Joins one landing leg to the underside of a spraying drone. Datum: where the leg's axis meets the frame plate's underside.
- The leg is a 20 × 1.5 mm aluminium tube, leaning outward by 18° from vertical. Its top is cut level with the plate and ground to 19.8 mm for the first 43 mm. A 4.3 mm hole crosses it fore and aft, 28 mm down its axis.
- The plate is 3 mm thick. Above it stand M4-threaded pillars: two at 2 mm inboard, 20 mm fore and aft, and one at 21 mm inboard.
- Hard landing: 309 N upward at the foot, 212 mm outboard.
- The leg must come off for repair.
- Mud, fertiliser, vibration.
- 4,000 a year.

The foot's push tries to roll the socket about its outer edge, some 15 mm outboard: 309 N × 197 mm = 61 N m. Even if the inboard screw held that alone, 36 mm from the edge, it would take 1.7 kN, within an M4 stainless screw's reach. So the flange stretches inboard, and it is 5 mm thick.

The barrel holds the leg over 42 mm. Its bore is reamed to 19.85 mm, so the ground tube goes in by hand without rattling. The bore runs right through, and the leg's level-cut end can bear on the plate.

A380 is die cast along the leg's axis. The tapered core then draws straight out of the barrel, and the sloping flange's faces need no machining. Its three screw holes lie 18° off the draw, so they are drilled. Bosses fore and aft take an M4 cross bolt, clear in one and threaded in the other, so no loose nut is needed and the leg comes off with one bolt.

The model, in build123d:

```python
"""Leg socket. The origin is the datum; z runs up the leg's axis and x points outboard, so the plate's underside lies tilted by 18°."""

from math import radians, tan
from build123d import *

UP = (0, 0, 1)
DOWN = (0, 0, -1)
RIGHT = (1, 0, 0)
REAR = (0, 1, 0)
FRONT = (0, -1, 0)
PITCH = {3: 0.5, 4: 0.7, 5: 0.8, 6: 1, 12: 1.75}
CLEAR = {3: 3.4, 4: 4.5, 5: 5.5}
CAST_DRAFT = 1.5
LEG_SPLAY = 18
LEG_SOCKET_L, LEG_FLANGE_T, LEG_BOLT_AT, LEG_BOLT_Y = 42, 5, 28, 14.5
LEG_BORE = 19.85
LEG_SCREWS = [(-2, -20), (-2, 20), (-21, 0)]


def outline(points, plane=Plane.XY, radius=0):
    with BuildSketch() as sketch:
        clockwise = sum((b[0] - a[0]) * (b[1] + a[1]) for a, b in zip(points, [*points[1:], points[0]])) > 0
        Polygon(*(points[::-1] if clockwise else points), align=None)
        if radius:
            fillet(sketch.vertices(), radius)
    return plane * sketch.sketch


def lathe(points, mode=Mode.ADD, at=(0, 0, 0)):
    """Revolves (r, z) points about an upright axis."""
    revolve(outline(points, Plane(at, RIGHT, FRONT)), Axis(at, UP), mode=mode)


def rod(start, way, d, length, mode=Mode.ADD, draft=0):
    with Locations(Plane(start, z_dir=way)):
        if draft:
            Cone(d / 2, d / 2 - length * tan(radians(draft)), length, align=(Align.CENTER, Align.CENTER, Align.MIN), mode=mode)
        else:
            Cylinder(d / 2, length, align=(Align.CENTER, Align.CENTER, Align.MIN), mode=mode)


def block(xs, ys, zs, mode=Mode.ADD, radius=0, draft=0):
    """A rectangle on zs[0], drawn to zs[1]."""
    corners = [(xs[0], ys[0]), (xs[1], ys[0]), (xs[1], ys[1]), (xs[0], ys[1])]
    extrude(outline(corners, Plane.XY.offset(zs[0]), radius), zs[1] - zs[0], taper=draft, mode=mode)


def hole(at, along, d, depth, **more):
    return dict(at=tuple(at), along=tuple(along), d=d, depth=depth, **more)


def tapped(at, along, size, depth):
    return hole(at, along, round(size - PITCH[size], 1), depth + 3 * PITCH[size], tap=size, tap_depth=depth)


def drill(holes):
    for h in holes:
        rod(h["at"], h["along"], h.get("ream", h["d"]), h["depth"], Mode.SUBTRACT)
        if "tap" in h:
            rod(h["at"], h["along"], h["tap"], h["tap_depth"], Mode.SUBTRACT)
        if "countersink" in h:
            rod(h["at"], h["along"], h["countersink"], (h["countersink"] - h["d"]) / 2, Mode.SUBTRACT, 45)


UNDERSIDE = Plane(Rot(0, LEG_SPLAY, 0))
LEG_SOCKET_CORE = [(0, -LEG_SOCKET_L), (9.5, -LEG_SOCKET_L), (8.6, 6), (0, 6)]


def leg_socket_casting():
    with BuildPart() as part:
        extrude(outline([(15, -12), (15, 12), (3, 27), (-7, 27), (-27, 5), (-27, -5), (-7, -27), (3, -27)], Plane.XY.offset(10), 5), -24, taper=CAST_DRAFT)
        split(bisect_by=UNDERSIDE.offset(-LEG_FLANGE_T), keep=Keep.TOP)
        rod((0, 0, 6), DOWN, 27.6, LEG_SOCKET_L + 6, draft=1)
        reach = LEG_BOLT_Y + (LEG_BOLT_AT + 2) * tan(radians(1))
        block((-5.5, 5.5), (-reach, reach), (6, -LEG_BOLT_AT - 7), draft=1)
        split(bisect_by=UNDERSIDE, keep=Keep.BOTTOM)
        lathe(LEG_SOCKET_CORE, Mode.SUBTRACT)
    return part.part


LEG_SOCKET_HOLES = [hole((0, 0, -LEG_SOCKET_L), UP, 19.5, LEG_SOCKET_L + 12, ream=LEG_BORE, countersink=21), hole((0, LEG_BOLT_Y + 0.2, -LEG_BOLT_AT), FRONT, 4.3, 8), tapped((0, -LEG_BOLT_Y - 0.2, -LEG_BOLT_AT), REAR, 4, 7),
                    *[hole(UNDERSIDE.from_local_coords((x, y, 0)), -UNDERSIDE.z_dir, CLEAR[4], LEG_FLANGE_T + 1) for x, y in LEG_SCREWS]]
blank = leg_socket_casting()
holes = LEG_SOCKET_HOLES

with BuildPart() as part:
    add(blank)
    drill(holes)

result = part.part
```
